- Locks two tubes of a folding tiller handle in line, yet lets them turn once a knob is loosened.
- Datum: pivot axis on the face of the carrying tube's flattened end, z toward the next tube, x up the handle.
- Carrier: steel flat, at least 30.5 mm wide, from x = −68 to 48. The part stays on it for good.
- Next tube: 20 mm round, painted, axis at z = 11.5, straight at least from x = −20 to 48.
- An M6 bolt passes through the pivot.
- It must hold 35 Nm about the pivot without slip.
- With the knob loose, the tubes can spring apart by no more than 4.5 mm while one turns over the other.
- Outdoor use, soil and damp.
- Four per machine: 200,000 a year.

Friction alone won't hold 35 Nm with an M6 bolt, so the piece has to cup the tube. I press it from 1.5 mm S355 strip in one open stroke, after blanking and piercing, which suits 200,000 a year.

The trough has a radius of 10.15 mm, so a painted 20 mm tube still seats. It wraps the tube by 45° to each side. A deeper wrap would hold more, but the lips would stand higher; these rise 3.95 mm above the floor, inside the 4.5 mm that the tubes can spring.

The lips are rounded, so the turning tube rides up them, and then fall back to the carrier at 60°. Their feet land 28.6 mm apart, inside the flat's edges, where they can be welded. The length is 116 mm, the full flat, and the pivot hole is 6.5 mm.

CAD program (FreeCAD, mm):

```python
"""Dish. Its back lies on z = 0, with the pivot at the origin."""

import FreeCAD as App
import Part
from FreeCAD import Vector
from math import cos, radians, sin, tan

TUBE_D = 20
DISH_L = 116
DISH_T = 1.5
DISH_R, NEST, FLANK, LIP_R, LIP_FALL = 10.15, 45, 14.2, 3, 60  # with room for the paint, it wraps the next tube by this angle to each side, then its lips roll back to the flat
OVERLAP = 48
PIVOT_HOLE = 6.5
BASE = -0.01


def slope(angle):
    return tan(radians(angle))


def polar(centre, r, angle):
    """The point at this radius and angle about a centre."""
    return centre[0] + r * cos(radians(angle)), centre[1] + r * sin(radians(angle))


def dish_hill(inset):
    """All that lies under a dish's face, drawn in by inset; its length runs along X."""
    floor = DISH_T - DISH_R * (1 / cos(radians(NEST)) - 1)
    corner = polar((0, floor), FLANK, NEST)

    # The lip's arc runs from the skirt's normal to the flank's normal
    start, end = 90 - LIP_FALL, 90 + NEST
    middle = (start + end) / 2
    lip = polar(corner, -LIP_R / cos(radians((end - start) / 2)), middle)
    lip_r = LIP_R - inset
    y1, z1 = polar(lip, lip_r, start)
    y2, z2 = polar(lip, lip_r, middle)
    y3, z3 = polar(lip, lip_r, end)

    # The trough that holds the next tube
    trough = (0, DISH_T + DISH_R)
    trough_r = DISH_R + inset
    y4, z4 = polar(trough, trough_r, NEST - 90)

    foot = y1 + (z1 - BASE) / slope(LIP_FALL)

    def point(y, z):
        return Vector(OVERLAP, y, z)

    outline = Part.Wire([
        Part.makeLine(point(foot, BASE), point(y1, z1)),
        Part.Arc(point(y1, z1), point(y2, z2), point(y3, z3)).toShape(),
        Part.makeLine(point(y3, z3), point(y4, z4)),
        Part.Arc(point(y4, z4), point(0, DISH_T - inset), point(-y4, z4)).toShape(),
        Part.makeLine(point(-y4, z4), point(-y3, z3)),
        Part.Arc(point(-y3, z3), point(-y2, z2), point(-y1, z1)).toShape(),
        Part.makeLine(point(-y1, z1), point(-foot, BASE)),
        Part.makeLine(point(-foot, BASE), point(foot, BASE)),
    ])
    return Part.Face(outline).extrude(Vector(-DISH_L, 0, 0))


dish = (
    dish_hill(0)
    .cut(dish_hill(DISH_T))
    .cut(Part.makeCylinder(PIVOT_HOLE / 2, TUBE_D, Vector(0, 0, -TUBE_D / 2)))
)

result = dish
Part.show(result)
```
